This is the lower half of a drone's slide-in battery case, permanently closed and slow to burn; 60,000 a year. Datum: craft centre, x left, y aft, z above ground, mm.
- Bay: 31.6 wide, 31.24 ahead of y −17; rails at z 17.5, end stops at y −28. Behind y 49.3 the underside's middle is open to a finger, which pulls the pack out.
- Lid: same outline, rim at z 26.5, with 1.4 sockets at (±11.3, 56.5). Its latch tongue, 15.4 wide, bends down at the tail and must stop at z 31.8.
- Cells: two, 28 x 60 x 6.6, stacked, y −8 to 52.
- Circuit board: 27 x 18.5 x 1, underside z 24.7, front edge y −26.7, 1.4 holes at (±11.3, −12.2).
- Front openings above the board: power socket 10 wide at x 7.5, USB 7.5 wide at x −6.5, charge light at x 0.

Pouch cells must not shift or be pinched, so the tray stops the lower one at both ends. One wall crosses the case 0.1 mm ahead of it, and a lower one stands 0.4 mm behind. The floor and sides are 1.1 mm thick, and the case is 31 mm wide, which leaves 0.12 mm a side in the narrow part of the bay.

The board rests on two posts with 1.2 mm pegs and on two ribs under its front edge. The front rim is notched for the sockets and the light. Two more pegs at the tail line up the lid.

Screws would take room beside the cells and invite opening, so the halves are welded by ultrasound. A ridge 0.3 mm high on the rim melts into the lid. At the tail the wall rises to z 31.8 and stops the latch before it is overbent. A ledge 2 mm deep underneath gives the finger a grip.

Flame-retardant ABS is chosen for the cells. Injection moulding forms it all with a straight-opening mould.

The part in build123d (millimetres):

```python
"""Battery tray."""

import math
from functools import cache
from build123d import *

WALL = 1.0
DRAFT = 1.5
PIN_DRAFT = 0.6  # on posts, ribs and cores
PLAY = 0.2
PACK_W, PACK_FRONT, PACK_REAR, PACK_LOW, PACK_TOP = 31, -28, 61, 17.5, 35.5
PACK_SEAM = (PACK_LOW + PACK_TOP) / 2
TRAY_WALL = 1.1
WELD_RIDGE = 0.3
LEDGE_W = 18
LEDGE_Y = 58.5
LEDGE_T = 1.4
LEDGE_H = 2
CELL_L = 60
CELL_T = 6.6
CELL_Y = 22
CELL_FRONT, CELL_REAR = CELL_Y - CELL_L / 2, CELL_Y + CELL_L / 2
LATCH_W, LATCH_T, LATCH_ROOT, LATCH_END, LATCH_ANGLE = 15.4, 1.8, 43, 63.8, 6
PACK_BOARD_T = 1.0
PACK_BOARD_Z = PACK_LOW + TRAY_WALL + CELL_T - PACK_BOARD_T / 2  # between the tabs of the two cells
PACK_BOARD_TOP = PACK_BOARD_Z + PACK_BOARD_T
PACK_PEGS = [(11.3, -12.2), (-11.3, -12.2)]
CONTACT_X = 7.5
CONTACT_W = 10
CONTACT_H = 4.4
USB_X = -6.5
LAMP_X, LAMP_W = 0, 1.4  # the window of the charging light
PACK_DOWELS = [(11.3, 56.5), (-11.3, 56.5)]


def slope(angle):
    return math.tan(math.radians(angle))


def oblong(x0, x1, y0, y1, radius=None):
    return [(x, y, radius) if radius else (x, y) for x, y in ((x0, y0), (x1, y0), (x1, y1), (x0, y1))]


def outline(corners, z=0, inset=0):
    """A closed line at height z, anticlockwise through the corners, moved inward by inset."""
    bends = []
    for before, here, after in zip(corners[-1:] + corners[:-1], corners, corners[1:] + corners[:1]):
        point = Vector(*here[:2], z)
        come, go = (point - Vector(*before[:2], z)).normalized(), (Vector(*after[:2], z) - point).normalized()
        turn = math.atan2(come.cross(go).Z, come.dot(go))
        if abs(turn) < 1e-6:
            continue
        inward = Vector(0, 0, 1).cross(come + go).normalized()
        point += inward * inset / math.cos(turn / 2)
        radius = max(here[2] - math.copysign(1, turn) * inset, 0.3) if len(here) > 2 else 0
        run, rise = radius * math.tan(abs(turn) / 2), radius / math.cos(turn / 2) - radius
        bends.append((point - come * run, point + inward * math.copysign(rise, turn), point + go * run))
    edges = []
    for bend, following in zip(bends, bends[1:] + bends[:1]):
        if (bend[0] - bend[2]).length > 1e-6:
            edges.append(Edge.make_three_point_arc(*bend))
        if (bend[2] - following[0]).length > 1e-6:
            edges.append(Edge.make_line(bend[2], following[0]))
    return Wire(edges)


def tiers(corners, *levels):
    """A solid through that outline at each (z, inset)."""
    return Solid.make_loft([outline(corners, z, inset) for z, inset in sorted(levels)], ruled=True)


def rib(corners, foot, tip, draft=PIN_DRAFT, inset=0):
    """The outline at foot, narrowing toward tip; a negative draft widens it."""
    return tiers(corners, (foot, inset), (tip, inset + abs(tip - foot) * slope(draft)))


def pin(at, d, foot, tip, draft=PIN_DRAFT):
    """A round post or core of diameter d at foot, narrowing toward tip."""
    height, plane = abs(tip - foot), Plane((*at[:2], foot), x_dir=(1, 0, 0), z_dir=(0, 0, tip - foot))
    if not draft:
        return Solid.make_cylinder(d / 2, height, plane)
    return Solid.make_cone(d / 2, d / 2 - height * slope(draft), height, plane)


def brick(x0, x1, y0, y1, z0, z1):
    return Solid.make_box(abs(x1 - x0), abs(y1 - y0), abs(z1 - z0), Plane((min(x0, x1), min(y0, y1), min(z0, z1))))


def dish(corners, rim, floor, edge, wall=0, draft=DRAFT):
    """A drafted tray from rim to floor with a chamfered edge. With wall: the room in it, which runs out past the rim."""
    way, lean = math.copysign(1, rim - floor), slope(draft)
    past, knee = (0.4 + wall) * bool(wall), edge + wall * slope(22.5) if edge else wall
    side = wall + (abs(rim - floor) - knee) * lean
    levels = [(rim + way * past, wall - past * lean), (floor + way * knee, side)]
    return tiers(corners, *levels, *[(floor + way * wall, side + knee - wall)] * bool(edge))


def sides(*solids):
    return [*solids, *[s.mirror(Plane.YZ) for s in solids]]


PACK = oblong(-PACK_W / 2, PACK_W / 2, PACK_FRONT, PACK_REAR, 2)
LATCH_STOP = PACK_TOP - LATCH_T - (PACK_REAR - LATCH_ROOT) * slope(LATCH_ANGLE)


def pack_ports():
    """Notches for the two sockets and the charging light, each cut partly in both halves."""
    return [brick(x - width / 2, x + width / 2, PACK_FRONT - 1, PACK_FRONT + 1.5, PACK_BOARD_TOP - 0.1, PACK_BOARD_TOP + height + 0.1)
            for x, width, height in ((CONTACT_X, CONTACT_W + PLAY, CONTACT_H), (USB_X, 8, 2.7), (LAMP_X, LAMP_W, 1.4))]


def latch_gap():
    return rib(oblong(-LATCH_W / 2 - WALL, LATCH_W / 2 + WALL, LATCH_ROOT, LATCH_END + 2), PACK_TOP + 2, PACK_SEAM - 1, -PIN_DRAFT)


def cell_stop(x0, x1, y, foot, tip):
    """A wall across the case that begins at y, before or behind the cells."""
    return rib(oblong(x0, x1, *sorted((y, y + math.copysign(WALL, y - CELL_Y)))), tip, foot, -PIN_DRAFT)


@cache
def make_battery_tray():
    """The ridge on its rim is drawn as moulded; it melts into the lid in the ultrasonic weld."""
    floor, side = PACK_LOW + WALL / 2, PACK_W / 2 - 0.7
    with BuildPart() as ridge:
        add(tiers(PACK, (PACK_SEAM, TRAY_WALL / 2 - WELD_RIDGE), (PACK_SEAM + WELD_RIDGE, TRAY_WALL / 2 - 0.03)))
        add(tiers(PACK, (PACK_SEAM, TRAY_WALL / 2 + WELD_RIDGE), (PACK_SEAM + WELD_RIDGE, TRAY_WALL / 2 + 0.03)), mode=Mode.SUBTRACT)
        add(latch_gap(), mode=Mode.SUBTRACT)
    with BuildPart() as tray:
        add(dish(PACK, PACK_SEAM, PACK_LOW, 0.8))
        add(dish(PACK, PACK_SEAM, PACK_LOW, 0.8, TRAY_WALL), mode=Mode.SUBTRACT)
        add(ridge.part)
        add(pack_ports(), mode=Mode.SUBTRACT)
        add([pin(at, 2.6, PACK_BOARD_Z, floor, -PIN_DRAFT) for at in PACK_PEGS])
        add([pin(at, 2.6, PACK_SEAM, floor, -PIN_DRAFT) for at in PACK_DOWELS])
        add([pin(at, 1.2, PACK_BOARD_Z, PACK_SEAM + 0.5, 0) for at in PACK_PEGS])
        add([pin(at, 1.2, PACK_SEAM, PACK_SEAM + 1.5, 0) for at in PACK_DOWELS])
        add(sides(rib(oblong(11, 11.1 + TRAY_WALL, PACK_FRONT + 0.6, PACK_FRONT + 3), PACK_BOARD_Z, floor, -PIN_DRAFT)))  # under the board's front edge
        add([cell_stop(-side, side, CELL_FRONT - 0.1, floor + 0.3, PACK_BOARD_Z - 1.2), cell_stop(-8, 8, CELL_REAR + 0.4, floor, PACK_LOW + 4)])
        add(rib(oblong(-LATCH_W / 2 - 0.8, LATCH_W / 2 + 0.8, PACK_REAR - TRAY_WALL, PACK_REAR), PACK_SEAM, LATCH_STOP, 0.5))  # stops the latch
        add(rib(oblong(-LEDGE_W / 2, LEDGE_W / 2, LEDGE_Y, LEDGE_Y + LEDGE_T, 0.5), floor, PACK_LOW - LEDGE_H, DRAFT))
    return tray.part


result = make_battery_tray()
```
